- Housing of the air actuator on a chemical diaphragm valve: air lifts the piston to open, a spring shuts it.
- Datum: the upper face of the diaphragm's rim; heights are upward from it.
- Valve body: a male M48 x 1.5 thread below the datum, with a shoulder at -13 mm. This part must clamp the rim, 36 to 43 mm across.
- Piston: 41.84 mm across, from 24 to 32 mm when shut; it lifts 3 mm. Its stem, 13.9 mm thick, runs down to the diaphragm and needs guiding and an O-ring of 13.5 x 2 mm.
- Cap: a male M48 x 1.5 thread from 40 to 47.5 mm, under a shoulder at 50 mm; it holds the spring.
- Spring: 346 N shut, about 460 N open.
- Pilot air: 5.5 bar, through an M5 fitting at the side.
- Mounting: the valve's axis lies level, with the cap to the front and the M5 fitting to the right.
- If the diaphragm leaks, it must show and not reach the air side.
- Fumes of HCl, HF, KOH or H2O2.
- 280 a year; no moulds.

The air must beat 460 N. A 42 mm bore less the 14 mm stem gives 1,232 mm², and at 5.5 bar that is 677 N.

PP resists the fumes and turns easily. The part is turned to 53 mm, then bored and threaded from both ends.

- **Lower end:** an M48 thread draws a flat ring down on the diaphragm's rim. The skirt ends 2.5 mm above the body's shoulder, so the clamping is never cut short.
- **Partition:** 14 mm thick. It guides the stem and holds the O-ring that parts air from diaphragm.
- **Leak vent:** a 2 mm hole from the space above the diaphragm. Leaking liquid runs out there instead of building up pressure against the O-ring. The hole points down once the valve is mounted. If it pointed up, over 3 ml of chemical would collect unseen before any ran out.
- **Pilot port:** its centre is 3 mm above the cylinder's floor. The piston stops 6 mm above that floor and never covers it.
- **Wall:** 5.5 mm round the bore, so the hoop stress is 0.55 x 21 / 5.5 = 2.1 MPa. It also gives the M5 fitting its thread. The fitting seals on its face, though, and the bare round would leave gaps of 0.3 mm under an 8 mm washer. So the port has a spot face 10 mm across and 0.5 mm deep, which leaves 5 mm for the thread. The hoop stress there is 0.55 x 21 / 5 = 2.3 MPa.

The model, in CadQuery:

```python
"""Valve cylinder. z = 0 is the axis of the valve's ports; the brief's datum, the upper face of the diaphragm's rim, is at z = 28."""

import cadquery as cq

BLEED_D = 2
SEAL_GROOVE = 2.65
BODY_SHOULDER = 15
BONNET_D = 53
BONNET_THREAD = 48
CAVITY_D = 36
RIM_Z = 28
LIFT = 3
LEAK_VENT_Z = RIM_Z + 2.5
CYLINDER_BORE = 42
CYLINDER_TOP = 78
VALVE_STEM = 14
STEM_SEAL_Z = 42
PILOT_PORT_Z = 49
THREAD_MOUTH = 0.7
PILOT_THREAD = 5
PILOT_SPOT_D = 10
PILOT_SPOT_DEPTH = 0.5

SKIRT_END, CAP_SEAT = BODY_SHOULDER + 2.5, CYLINDER_TOP - 12
BONNET_SKIRT = [
    (CAVITY_D / 2, RIM_Z + LIFT + 1),
    (CAVITY_D / 2, RIM_Z),
    (BONNET_THREAD / 2, RIM_Z),
    (BONNET_THREAD / 2, SKIRT_END + THREAD_MOUTH),
    (BONNET_THREAD / 2 + THREAD_MOUTH, SKIRT_END),
    (BONNET_D / 2 - 0.5, SKIRT_END),
    (BONNET_D / 2, SKIRT_END + 0.5),
]

guide, bore = VALVE_STEM / 2, CYLINDER_BORE / 2
part = (
    cq.Workplane("XZ")
    .polyline(BONNET_SKIRT + [
        (BONNET_D / 2, CYLINDER_TOP),
        (BONNET_THREAD / 2, CYLINDER_TOP),
        (BONNET_THREAD / 2, CAP_SEAT),
        (bore + 1, CAP_SEAT),
        (bore, CAP_SEAT - 1),
        (bore, PILOT_PORT_Z - 3),
        (guide + 0.5, PILOT_PORT_Z - 3),
        (guide, PILOT_PORT_Z - 3.5),
        (guide, RIM_Z + LIFT + 1),
    ])
    .close()
    .revolve(360, (0, 0, 0), (0, 1, 0))
)

seal_groove = (
    cq.Workplane("XY", origin=(0, 0, STEM_SEAL_Z))
    .circle((VALVE_STEM + 3.1) / 2)
    .extrude(SEAL_GROOVE / 2, both=True)
)
pilot_port = (
    cq.Workplane("XZ", origin=(0, 0, PILOT_PORT_Z))
    .circle(PILOT_THREAD / 2)
    .extrude(-BONNET_D)
)
# flat for the fitting's face seal
pilot_spot = (
    cq.Workplane("XZ", origin=(0, BONNET_D / 2 - PILOT_SPOT_DEPTH, PILOT_PORT_Z))
    .circle(PILOT_SPOT_D / 2)
    .extrude(-BONNET_D)
)
# leak vent, toward +x, which points down once the valve is mounted
leak_vent = (
    cq.Workplane("YZ", origin=(0, 0, LEAK_VENT_Z))
    .circle(BLEED_D / 2)
    .extrude(BONNET_D)
)

result = part.cut(seal_groove).cut(pilot_port).cut(pilot_spot).cut(leak_vent)
```
